A robot arm's large joints are held by radial screws in a collar. A band covers them and closes the seam beside them against splashes and dust. Behind it an O-ring, and at the turning seams a lip seal too, keep water out of the arm.

Take the collar's end face as zero.
- Groove in the collar: Ø172, 14.2 mm wide, open at the end face. Its other wall rises to Ø176, at one seam to Ø177.4.
- Sixteen screw wells, Ø11.6, lie along the groove's middle.
- At two seams a steel rim turns 1.0 mm beyond the end face; the band must not rub on it. At the third, a fixed tube shoulder stands 0.8 mm beyond.
- At the turning seams a flat ring, Ø171.6 x 0.8, lies on the end face and has to be kept centred.
- The band may stand up to 1 mm above the Ø176 housing.
- It must come off by hand tools and go back on. 6,000 a year.

A stretched rubber band needs no fastener and comes out of its groove for service. I mould it in NBR as a closed ring, so there is no joint to open. A blunt tool lifts it out, and it is slid aside along the arm; a new one goes on only while the seam is apart.

The band's bore is Ø168, drawn onto the Ø172 groove. That is a stretch of 2.4 %. NBR grows about 0.016 % per kelvin more than the aluminium collar, so a joint 40 K warmer takes up 0.6 %, and the moulding's own spread can take as much. A bore of Ø171 would have only 0.6 % to give and would come loose; this one keeps over 1 %. The outside is Ø173, and on the collar the band stands about half a millimetre above the housing. The body fills the groove's 14.2 mm to within 0.2 mm, because the wells leave only 1.3 mm of land on each side.

A lip carries on past the collar's end, by 0.8 mm at the fixed seam and 0.6 mm at the turning ones, so one band serves all three. The lip's bore has no step. It comes to Ø172 on the collar, 0.2 mm a side round the flat ring. Moulded with a step to Ø172, it would be drawn out to about Ø176, and the ring could lie 2 mm off centre. The outer edges have 0.3 mm chamfers.

Drawn on, the band narrows from 15 to 14.8 mm. At the fixed seam it must be pushed up against the tube's shoulder, so that the 0.2 mm left over lies at the groove's other wall, on solid metal. At the turning seams it is pushed against that wall instead, and the gap to the rim is 0.4 mm, with the flat ring and the seals behind it. Its moulded width must be held to 15 +0.1/−0.3 mm, so that the lip stays clear of the turning rim. The widest band leaves 0.3 mm there, and about 0.1 mm in a joint 40 K warmer, as the rubber then widens by 0.15 mm.

CAD program (FreeCAD, mm):

```python
"""Large seam band, at its free size. Here z = 0 is the collar's end face and +z points out of the collar."""

import FreeCAD as App
import Part
from FreeCAD import Vector

BAND_LIP = 0.8
BAND_STRETCH, BAND_PROUD = 2, 0.5  # on the radius: how far the bore is drawn out, and how much thicker the band is than its groove is deep

r = 88  # outside of the housing
band = (15, 2)  # width, and depth of its groove

collar = band[0] - BAND_LIP
neck = r - band[1]

bore = neck - BAND_STRETCH
outside = bore + band[1] + BAND_PROUD

base = Vector(0, 0, -collar)
ring = Part.makeCylinder(outside, band[0], base)  # width held to +0.1/-0.3
ring = ring.makeChamfer(0.3, [e for e in ring.Edges if isinstance(e.Curve, Part.Circle)])

result = ring.cut(Part.makeCylinder(bore, band[0], base))
Part.show(result)
```
